Along each lower side edge of our 35 kV breaker's sheet-steel frame we need a member that bolts the frame to its carriage. Measure x from the centre plane, y back from the front cover's face, z up from the carriage's top.

- Side plate: inner face at x = 536.
- Floor plate: 4 mm thick, standing on z = 0, ends at x = 496.
- Pole deck's rear flange: front face at y = 530.
- Front cover: back face at y = 1.5, held by an M6 screw at x = 515, z = 10.
- Carriage: 5 mm sheet. M12 x 25 bolts with 1.5 mm washers come up through it at x = 510, y = 85, 190 and 445.

In racking, the contacts push back with 2.5 kN, 699 mm up. Shared by two sides, over bolts 360 mm apart, that is 2.4 kN a bolt. The breaker stands indoors at -25 to 40 °C. We need 1,600 a year, half for each side.

The frame's own 4 mm sheet would give an M12 bolt little more than two turns of thread, so the mounting threads need a solid bar. S235 flat bar of 40 x 20 mm does it. The 40 mm fills the space between side plate and floor plate, and the 20 mm takes all of the 18.5 mm of bolt that sheet and washer leave. The 2.4 kN puts only 2,400 / 84 = 29 MPa on the bolt's thread.

The bar is sawn to 528.5 mm, so that it reaches from the cover to the rear flange. It is tapped right through at the three mounts and 14 mm deep in its front end. That M6 hole lies at mid-height, so the same bar turned over serves the other side, and one part number covers both.

S235 welds readily to the sheets around it. The bar is powder coated with the finished frame.

CAD program (CadQuery, mm):

```python
"""Foot bar. Turned over, it serves the other side. X counts from the mounting holes, Z from the bar's mid-height, 10 above the carriage's top."""

import cadquery as cq

THREADS = {3: (0.5, 2.5), 4: (0.7, 3.3), 5: (0.8, 4.2), 6: (1, 5), 8: (1.25, 6.8), 10: (1.5, 8.5), 12: (1.75, 10.2), 16: (2, 14)}  # pitch, core drill
POINT = 0.3
FRAME_W = 1080
FRAME_BACK = 535
SIDE_T = 4
DECK_T = 5
INNER = FRAME_W / 2 - SIDE_T
FOOT_W, FOOT_H = 40, 20
WHEEL_YS = (190, 505)
MOUNT_X, MOUNT_YS = 510, (85, WHEEL_YS[0], 445)  # four M12 mounts on 1020 x 360, and two at the front axles
COVER_T = 1.5
COVER_SCREW_X = 515


def tap(d, depth, place):
    """Blind thread along Y; the core hole runs two pitches further, and ends in the drill's point."""
    pitch, core = THREADS[d]
    end = depth + 2 * pitch
    return (
        cq.Workplane("XY", origin=place)
        .polyline([(0, 0), (d / 2, 0), (d / 2, depth), (core / 2, depth), (core / 2, end), (0, end + POINT * core)])
        .close()
        .revolve(360, (0, 0, 0), (0, 1, 0))
    )


result = (
    cq.Workplane("XY", origin=(INNER - MOUNT_X - FOOT_W, COVER_T, 0))
    .box(FOOT_W, FRAME_BACK - DECK_T - COVER_T, FOOT_H, centered=(False, False, True))
    .copyWorkplane(cq.Workplane("XY", origin=(0, 0, FOOT_H / 2)))
    .pushPoints([(0, y) for y in MOUNT_YS])
    .hole(12)
    .cut(tap(6, 14, (COVER_SCREW_X - MOUNT_X, COVER_T, 0)))
)
```
